Each of the three plungers in our waterjet pump runs through a packing that wears. We need the part that holds this packing in its stuffing box and lets a fitter tighten it.

Measure from the open face of the box, which is 17-4PH stainless. An M42 × 1.5 thread runs 18 mm deep, followed by a relief 4 mm wide and then the Ø36 packing bore. New packing begins 25 mm deep and must be followed up by 10 mm. The Ø24 ceramic plunger passes through the middle.

At the relief valve's 760 bar, the packing is pushed outward over its whole ring, Ø36 to Ø24. Outside the box, a Ø36 crosshead stem comes within 25.5 mm of the face. Box, packing and your part go in together through a Ø60 bore. The fitter reaches them from above. Everything is wet with water and 2 % rust inhibitor. We need 60 a year.

The packing pushes out with 76 · π/4 · (36² − 24²) = 43 kN, and the part must still turn easily when it is tightened. A stainless thread could gall in the stainless box under that load, so I turn the nut from aluminium bronze bar.

- A nose of Ø35.9, 14 mm long, reaches through the relief to the packing.
- The thread is 18 mm long. With new packing 11 mm of it engage, and shear is about 43,000/(π · 41 · 11/2) = 61 MPa.
- The flange then stands 10 mm off the box, which is the take-up asked for. At its end the thread is still 1 mm short of the relief's far wall.
- The flange is Ø56, to pass the Ø60 bore. It ends 21 mm from the box, 4.5 mm short of the crosshead stem.
- The Ø24.5 bore leaves the plunger 0.25 mm a side.
- Six radial Ø6 holes in the rim take a hook spanner, so one comes up every 60°.

The model, in OpenSCAD:

```openscad
// Gland nut, drawn with new packing. z points into the box, whose open face lies at z = -87.

$fn = 96;
eps = 0.01;

PLUNGER_D = 24;
PACKING_Z = -62;
GLAND_THREAD = [42, 1.5];

bore = PLUNGER_D / 2 + 0.25;
r = GLAND_THREAD[0] / 2;

// Places children on a circle of the given diameter, with x pointing outwards.
module ring(circle, count, start = 0, z = 0) {
    for (k = [0 : count - 1])
        rotate([0, 0, start + k * 360 / count])
            translate([circle / 2, 0, z])
                children();
}

// A hole that runs down the z of its place, from the origin to depth under it.
module drill(d, depth) {
    translate([0, 0, -depth])
        cylinder(d = d, h = depth + eps);
}

difference() {
    rotate_extrude()
        polygon([
            [bore, -108], [27, -108], [28, -107], [28, -97],
            [r - 1.25, -97], [r - 1.25, -94], [r, -94], [r, -76],
            [17.95, -76], [17.95, PACKING_Z], [bore, PACKING_Z]
        ]);

    // for the hook spanner
    ring(56, 6, 30, -102.5)
        rotate([0, 90, 0])
            drill(6, 8);
}
```
